A two-pole breaker has one trip lever in each pole. When either lever trips, the other must follow, so we need a piece that ties them together.

- Both levers turn on the same axis. Their facing sides are 24 mm apart.
- Each lever has a slot right through it, centred 4.6 mm from the axis: 2.35 mm in the radial direction, 2.95 mm along the swing, 3 mm deep.
- On its way the piece crosses two case walls. Their openings leave it the space from 3.0 to 6.5 mm from the axis, and 4.6 mm along the swing. The levers swing up to 37°.
- Turning the second lever takes about 7 N mm. Its catch lets go after 0.9 mm of movement, 7.7 mm from the axis, so little may be lost in bending or play.
- The poles carry 400 V AC between them.
- The levers are pushed on from the ends, one after the other.
- Quantity: 200,000 a year.

The piece bridges two live poles, so it has to be an insulator, and it has to be stiff. Glass-filled PBT in a flame-retardant grade gives both. It is injection moulded, lying flat in the parting.

**Ends.** Each end is a flat key of 3.0 × 2.4 mm, 0.05 larger than the slot both ways. It is a press fit, so no play delays the second pole. Chamfers of 0.3 mm on all four sides lead it in, so its tip is only 2.4 × 1.8 mm. The flats need them as much as the narrow sides: they are 2.4 mm apart, and square edges there would catch on the 2.35 mm slot or be shaved.

**Shoulders.** Between the keys the pin widens to 3.8 mm over 24 mm. The steps stop each lever at its place. Both ends are alike, so it can't go in the wrong way round.

**Section.** The wide side lies along the swing, where the load acts. The load is 7 / 4.6 = 1.5 N. Even as a cantilever the pin bends only 1.5 × 24³ / (3 × 9000 × 11) = 0.07 mm. At the catch, further from the axis, that makes 0.07 × 7.7 / 4.6 = 0.12 mm, little beside its 0.9. In the wall openings it keeps 0.4 mm clear.

The model, in build123d:

```python
"""Trip pin. A flat key at each end is pressed into one pole's trip lever, up to the shoulder: the two levers then turn as one.

z runs along the pin, from 0 at one end. x runs outward from the levers' axis, which lies at x = -4.6, and y along the swing.
"""

from math import atan2, cos, degrees, dist, hypot, radians, sin, tan
from build123d import *

def polar(r, angle, centre=(0, 0)):
    return centre[0] + r * cos(radians(angle)), centre[1] + r * sin(radians(angle))


def heading(a, b):
    return degrees(atan2(b[1] - a[1], b[0] - a[0]))


PITCH = 27
TRIP_Z = (3.2, 5)
TIE_T = 2.4
TIE_W = 3.8
TIE_KEY = 3
TIE_Z = 2


def turn_at(a, b, c):
    return (heading(b, c) - heading(a, b) + 180) % 360 - 180


def outline(*corners):
    """A face through corners (x, y) or (x, y, radius)."""
    marks = []
    for a, b, c in zip(corners[-1:] + corners[:-1], corners, corners[1:] + corners[:1]):
        r, turn = b[2] if len(b) > 2 else 0, turn_at(a, b, c)
        back, inward = r * tan(radians(abs(turn) / 2)), heading(a, b) + turn / 2 + (90 if turn > 0 else -90)
        marks.append([polar(back, heading(b, a), b), polar(hypot(r, back) - r, inward, b), polar(back, heading(b, c), b)])
    arcs = [Edge.make_three_point_arc(*m) for m in marks if dist(m[0], m[2]) > 1e-6]
    lines = [Edge.make_line(m[2], n[0]) for m, n in zip(marks, marks[1:] + marks[:1]) if dist(m[2], n[0]) > 1e-6]
    face = Face(Wire.combine(lines + arcs)[0])
    return face if face.normal_at().Z > 0 else -face


key, near = TIE_KEY / 2, TRIP_Z[1] - TIE_Z
half = [(key, 0), (key, near), (TIE_W / 2, near)]
side = half + [(y, PITCH + near - z) for y, z in half[::-1]]
with BuildPart() as pin:
    with BuildSketch(Plane.YZ):
        add(outline(*side, *[(-y, z) for y, z in side[::-1]]))
    extrude(amount=TIE_T / 2, both=True)
    for end in (0, -1):  # all round, to lead each key into its slot
        chamfer(pin.edges().group_by(Axis.Z)[end], 0.3)

result = pin.part
```
